Thirteen steel plates split the arc in a miniature circuit breaker, and a cheek on each side must hold them apart, both while the stack is handled and when a 6 kA fault burns between them. The plates are 0.8 thick and 15 high at a pitch of 1.5; from the first plate's outer face, their mid-height and their side edges, each has a tab 5 high on the middle that reaches out by 1.0, and the case leaves room from x -0.7 to 19.4, 7.55 up and down, and 1.05 outwards. At the 325 V peak no two plates may be bridged, and 800,000 cheeks are needed a year.

Every plate must stay insulated from the next, with 325 / 12 = 27 V for each of the 12 gaps to hold, so the cheek is plastic. Polyamide also gives off gas where the arc touches it, which cools the arc. The V0 grade doesn't go on burning.

The cheek is a flat moulding of 20 x 15 x 1. It is as thick as the tabs are long, so they end flush and the case wall backs them. Thirteen slots go right through, at the plates' pitch of 1.5. Each is 0.78 x 4.94 for a tab of 0.8 x 5, a light press that keeps the stack together until the case shuts it in.

Bars of 0.72 remain between the slots, and strips of 0.6 close the two ends. The bars are thin, so the plastic enters at a long edge and flows along them.

CAD program (CadQuery, mm):

```python
"""Chute cheek. Slotted for the plates' tabs. x = 0 is the middle of the stack, 9.4 from the first plate's outer face; y = 0 is the plates' mid-height;
z = 0 is the cheek's back, which faces the case wall 1.0 outside the plates' side edges, and z runs in towards the plates."""

import cadquery as cq

CHUTE_U = 4.2
CHUTE_V = (-20.5, -5.5)
ARC_PLATES, ARC_PITCH, ARC_T, ARC_TAB, CHEEK_T = 13, 1.5, 0.8, 5, 1
CHUTE_END = CHUTE_U + ARC_PITCH * (ARC_PLATES - 1) + ARC_T

high = CHUTE_V[1] - CHUTE_V[0]
cheek = (
    cq.Workplane("XY")
    .box(CHUTE_END - CHUTE_U + 1.2, high, CHEEK_T, centered=(True, True, False))
    .rarray(ARC_PITCH, 1, ARC_PLATES, 1)
    .rect(ARC_T - 0.02, ARC_TAB - 0.06)
    .cutThruAll()
)

result = cheek
```
